This part closes the eye end of the right half of a pair of binoculars and carries its eyepiece and prisms. Coordinates are from the hinge axis, z up from the objective end.

The shell's rim is at z 57, dipping to 44.7 near the hinge, with a tongue along it, 1.2 mm high and 1.25 mm in from the outside. Its two bosses, 4.4 mm wide, end at z 58.2 at (-36.5, 24.9) and (-43.1, 3.9), and take 2.2 mm screws with 4.2 mm heads.

The eyepiece barrel, on (-35.5, 13), has an M16 x 0.75 thread at z 56.5 to 60 and a 16.96 mm journal above, up to z 68.6, with an O-ring at z 62.7. The user turns it 130° each way, and it must stop there. Its ring, 29.8 mm across, has its underside at z 64.4 and a 24° tab at radius 10 to 11.4, which points along +x at the dioptre's zero.

The prism seat hangs at z 43 from (-12.9, 18.3) and (-31, 0.5), with 3.24 mm locating recesses and 2.2 mm screws. A finger must reach the 21.2 mm focus knob on the hinge from the front. The knob starts at z 48.6, and below it 12.5 mm disc springs sit on the hinge. The two halves fold together by 44° behind the hinge. 100,000 a year, outdoors.

Eyepiece and prisms must stay true to each other, so one ABS moulding holds both. The barrel gets a tapped M16 x 0.75 thread and, above it, a sleeve reamed to 17 mm. The sleeve's 0.04 mm of play keeps the view steady while the thread only sets the height.

Two lugs back to back, 76° together, meet the ring's tab after 130° each way. Plus, index and minus marks are sunk 0.3 mm into the top.

Two cored legs reach down to z 43 and end in 3.2 mm spigots for the prism seat. Sockets with 0.04 mm of play locate the cover on the shell's bosses. The screw heads sink below the eyepiece ring, which hides them.

Round the knob I scoop a hollow of about 11 mm radius that flares toward the front, so that a finger gets in. Walls are 2.1 mm, 1.3 mm at the scoop and 0.95 mm where the skirt laps the shell's tongue, with draft on skirt and scoop. The outside is sprayed silver, with the fits masked.

CAD program (CadQuery, mm):

```python
"""Right cover, drawn at +x and mirrored to its place at -x in the last line."""

from math import cos, radians, sin, tan
import cadquery as cq

EYE = (35.5, 13)  # eyepiece axis
WALL, DRAFT, PLAY = 2.1, 0.6, 0.1
FRONT, SEAM = -10.7, 0.4  # the flat face, and the gap in it
FOLD = 44  # the V behind the hinge
LOBE_R, REAR_R = 15.4, 12
FLAT_X, WAIST = 22, [(29, -9.4), (36, -3.9)]
RIM_Z, DIP_Z, DIP_X, DIP_BACK = 57, 44.7, 25.6, 13.5
TONGUE_Z = 58.2
TONGUE_IN = 1.25
JOINT = 0.15
TOP_Z, COLLAR_Z, COLLAR_R, COVER_IN = 63, 63.8, 14.6, 0.15
SCOOP = [(48, 10.9, 13), (48.5, 11, 15.2), (50, 11.1, 17.2), (53, 11.2, 18.3), (57, 11.3, 19.2), (61, 11.4, 20.8), (64, 11.5, 23)]  # z, radius, mouth
MARK_R, MARK_ANGLE, MARK_STEP = 18, 196, 22
SCREW_R, SCREW_ANGLES, SCREW_SEAT_Z, BOSS_D, SCREW_HOLE, PILOT_D = 11.9, (85, -50), 60, 4.4, 2.4, 1.8
SOCKET_H = 1.5
SOCKET_PLAY = 0.04
LEGS, SEAT_Z, SEAT_T, SPIGOT_D, SPIGOT_H = [(12.9, 18.3), (31, 0.5)], 40.5, 2.5, 3.2, 1
CHANNEL_R = 6.25
HINGE_WALL_R = 7.7
LIP_X = 4
RING_BORE = 22.2
BARREL_Z = 56.5
BARREL_STEP_Z = 68.6
SLEEVE_D = 19.4
SLEEVE_BORE = 17
SLEEVE_Z = 60.4
DIOPTRE_ROOM = 0.6
EYE_THREAD = 16
DIOPTRE_TURN = 130
TAB_ANGLE = 24
TAB_H = 4
STOP_ANGLE = 180 - DIOPTRE_TURN - TAB_ANGLE / 2


def lean(height, angle=DRAFT):
    return height * tan(radians(angle))


def polar(centre, radius, angle):
    return (centre[0] + radius * cos(radians(angle)), centre[1] + radius * sin(radians(angle)))


def on_ray(radius, angle, z):
    """A workplane at that radius from the eyepiece axis, its x pointing outward."""
    return cq.Workplane(cq.Plane((*polar(EYE, radius, angle), z), (*polar((0, 0), 1, angle), 0), (0, 0, 1)))


def cone(at, d, z0, z1, angle=DRAFT):
    """A drafted round, d across at z0, that narrows toward z1."""
    height, base, way = abs(z1 - z0), cq.Vector(*at, z0), cq.Vector(0, 0, 1 if z1 > z0 else -1)
    if angle:
        return cq.Solid.makeCone(d / 2, d / 2 - lean(height, angle), height, base, way)
    return cq.Solid.makeCylinder(d / 2, height, base, way)


def sector(r0, r1, z0, z1, start, angle):
    return (
        cq.Workplane("XZ")
        .polyline([(r0, z0), (r1, z0), (r1 - 0.05, z1), (r0 + 0.05, z1)])
        .close()
        .revolve(angle, (0, 0), (0, 1))
        .rotate((0, 0, 0), (0, 0, 1), start)
    )


def on_v(radius, y):
    """The x of a round of that radius which touches the face of the V."""
    return (radius + y * sin(radians(FOLD / 2))) / cos(radians(FOLD / 2))


SCREWS = [polar(EYE, SCREW_R, angle) for angle in SCREW_ANGLES]


def plan(count=36):
    """Points and directions round a half at the rim, from the seam to the V."""
    back_y = EYE[1] + LOBE_R
    rear = (on_v(REAR_R, back_y - REAR_R), back_y - REAR_R)
    rim = (
        cq.Workplane()
        .moveTo(-1, FRONT)
        .lineTo(FLAT_X, FRONT)
        .spline([*WAIST, polar(EYE, LOBE_R, -60)], tangents=[(1, 0), polar((0, 0), 1, 30)], includeCurrent=True)
        .threePointArc(polar(EYE, LOBE_R, 15), polar(EYE, LOBE_R, 90))
        .lineTo(rear[0], back_y)
        .threePointArc(polar(rear, REAR_R, 135 - FOLD / 4), polar(rear, REAR_R, 180 - FOLD / 2))
        .wire()
        .val()
    )
    return [(rim.positionAt(k / count), rim.tangentAt(k / count)) for k in range(count + 1)]


PLAN = plan()


def section(z, inset):
    """The outline of a half at z."""
    points = [cq.Vector(p.x - t.y * inset, p.y + t.x * inset, z) for p, t in PLAN]
    apex = cq.Vector(on_v(inset, -3), -3, z)
    flank = cq.Edge.makeSpline(points, parameters=list(range(len(points))))
    return cq.Wire.assembleEdges([flank, cq.Edge.makeLine(points[-1], apex), cq.Edge.makeLine(apex, points[0])])


def hood(inset, z0, z1):
    return cq.Workplane(obj=cq.Solid.makeLoft([section(z, inset + lean(z - RIM_Z, 0.8)) for z in (z0, z1)], True))


# All that lies under the joint of shell and cover, which dips round the knob
below_rim = (
    cq.Workplane("XZ")
    .polyline([(-40, DIP_Z), (DIP_X - 2.3, DIP_Z), (DIP_X, RIM_Z), (90, RIM_Z), (90, -30), (-40, -30)])
    .close()
    .extrude(60, both=True)
    .edges(cq.selectors.NearestToPointSelector((DIP_X - 2.3, 0, DIP_Z)))
    .fillet(10)
    .edges(cq.selectors.NearestToPointSelector((DIP_X, 0, RIM_Z)))
    .fillet(2.2)
    .union(
        cq.Workplane("YZ", origin=(-40, 0, 0))
        .polyline([(DIP_BACK - 0.1, DIP_Z - 1.5), (60, DIP_Z - 1.5), (60, RIM_Z), (DIP_BACK + 0.8, RIM_Z)])
        .close()
        .extrude(130)
    )
)


def tongue(play):
    # The shell's tongue, grown by the play: it laps the joint against rain and stray light, up to the wall of the hinge
    high = TONGUE_Z - RIM_Z
    return (
        hood(TONGUE_IN - play, DIP_Z - 2, TONGUE_Z + 1)
        .intersect(below_rim.translate((-high - play, -high - play, high)))
        .cut(below_rim)
        .cut(cone((0, 0), 2 * (HINGE_WALL_R + 0.6 - play), DIP_Z - 1, RIM_Z, 0))
        .intersect(cq.Workplane(origin=(LIP_X + 0.6 - play, -30, 0)).box(90, 90, 90, centered=False))
    )


def scoop(grow=0):
    """The finger hollow: round behind the knob, flaring toward the flat face."""
    wires = []
    for z, radius, mouth in SCOOP:
        r, z = radius + grow, z - grow * (SCOOP[-1][0] - z) / (SCOOP[-1][0] - SCOOP[0][0])
        flare = mouth - radius
        outline = [polar((0, 0), r, a) for a in (110, 85, 60, 35, 10)]
        outline += [(r + 0.06 * flare, -3.2), (r + 0.45 * flare, -7.6 + grow / 3), (r + flare, FRONT + grow / 2), (r + 1.7 * flare, FRONT - 3)]
        points = [cq.Vector(x, y, z) for x, y in outline]
        corner = cq.Vector(points[0].x, FRONT - 3, z)
        wall = cq.Edge.makeSpline(points, parameters=list(range(len(points))))
        wires.append(cq.Wire.assembleEdges([wall, cq.Edge.makeLine(points[-1], corner), cq.Edge.makeLine(corner, points[0])]))
    return cq.Solid.makeLoft(wires)


# The barrel has room for the dioptre
top, collar = BARREL_STEP_Z - DIOPTRE_ROOM, COLLAR_Z

room = (
    hood(COVER_IN + WALL, DIP_Z - 1, TOP_Z - WALL)
    .cut(scoop(1.3))
    .cut(cone((0, 0), 2 * HINGE_WALL_R, DIP_Z - 2, SCOOP[0][0], -DRAFT))
    .cut(cq.Workplane(origin=(0, -7, DIP_Z)).box(2 * LIP_X, 14, 5))
)
for at in SCREWS:
    room = room.cut(cone(at, BOSS_D + 2.2, TONGUE_Z, TOP_Z, -DRAFT))

dowels = []  # sockets that locate it on the shell's bosses
socket_d = BOSS_D + SOCKET_PLAY + 2 * lean(SOCKET_H)
for at, angle in zip(SCREWS, SCREW_ANGLES):
    socket = on_ray(SCREW_R + 2, angle, TONGUE_Z - SOCKET_H).slot2D(4 + socket_d, socket_d).extrude(SOCKET_H, taper=DRAFT)
    dowels.append(
        cq.Workplane(obj=cone(at, BOSS_D + 2.2, TONGUE_Z, TONGUE_Z - SOCKET_H))
        .intersect(cone(EYE, 2 * (LOBE_R - WALL - 0.3), TONGUE_Z, BARREL_Z))
        .cut(socket)
    )

# it lies tight on the wall of the hinge
joint = below_rim.translate((-JOINT, -JOINT, JOINT)).cut(cone((0, 0), 2 * (-FRONT - TONGUE_IN), DIP_Z, DIP_Z + 1, 0))

# The drafted face at the seam
low, high = DIP_Z - 1, TOP_Z + 1
seam = (
    cq.Workplane("XZ")
    .polyline([(-20, low), (SEAM / 2 + lean(low - DIP_Z), low), (SEAM / 2 + lean(high - DIP_Z), high), (-20, high)])
    .close()
    .extrude(60, both=True)
)

cover = hood(COVER_IN, DIP_Z - 0.5, TOP_Z).cut(scoop()).cut(seam)
mouth = cover.edges(cq.selectors.BoxSelector((0, FRONT - 1, SCOOP[0][0] - 0.1), (30, FRONT + 0.5, TOP_Z - 1)))
cover = cover.edges(">Z").add(mouth).fillet(0.4)
cover = (
    cover.cut(joint)
    .cut(room)
    .cut(tongue(JOINT))
    .cut(cone((0, 0), 2 * CHANNEL_R + 0.4, DIP_Z - 1, TOP_Z, -DRAFT))
    .union(cone(EYE, 2 * COLLAR_R, TOP_Z, collar, 0))
    .union(cone(EYE, EYE_THREAD + 3, BARREL_Z, TOP_Z - 1, -1))
    .union(cone(EYE, SLEEVE_D, collar, top))
)
for dowel in dowels:
    cover = cover.union(dowel)

# Lugs for the tab of the eyepiece ring: back to back for the dioptre
free = TAB_ANGLE / 2 + DIOPTRE_TURN
for start in (free, -free - STOP_ANGLE):
    lug = sector(SLEEVE_BORE / 2 + 0.5, RING_BORE / 2 - 0.3, collar, collar + TAB_H, 180 + start, STOP_ANGLE)
    cover = cover.union(lug.translate((*EYE, 0)))

# The eyepiece's M16 x 0.75 thread and reamed sleeve, and the sunk screws under its ring
cover = (
    cover.cut(cone(EYE, EYE_THREAD, BARREL_Z, SLEEVE_Z, 0))
    .cut(cone(EYE, SLEEVE_BORE, SLEEVE_Z, top, 0))
    .cut(cone(EYE, SLEEVE_BORE + 0.5, top, top - 0.7, 20))
)
for at in SCREWS:
    cover = cover.cut(cone(at, SCREW_HOLE, TONGUE_Z, collar, 0)).cut(cone(at, BOSS_D - PLAY, SCREW_SEAT_Z, collar, -DRAFT))

for at in LEGS:  # cored legs with spigots carry the prism seat
    foot = SEAT_Z + SEAT_T
    cover = (
        cover.union(cone(at, BOSS_D, foot, TOP_Z - 1, -DRAFT))
        .union(cone(at, SPIGOT_D, foot, foot - SPIGOT_H, 2))
        .cut(cone(at, PILOT_D, foot - SPIGOT_H, TOP_Z - WALL))
    )

# dioptre scale: plus, index and minus
plus, index, minus = [MARK_ANGLE + k * MARK_STEP for k in (-1, 0, 1)]
cover = (
    cover.cut(on_ray(MARK_R, plus, TOP_Z).rect(0.6, 3).extrude(-0.3))
    .cut(on_ray(MARK_R, plus, TOP_Z).rect(3, 0.6).extrude(-0.3))
    .cut(on_ray(MARK_R, minus, TOP_Z).rect(0.6, 3).extrude(-0.3))
    .cut(on_ray(MARK_R, index, TOP_Z).polyline([(-1.3, 0), (1.3, -1.3), (1.3, 1.3)]).close().extrude(-0.3))
)

result = cover.mirror("YZ")
```
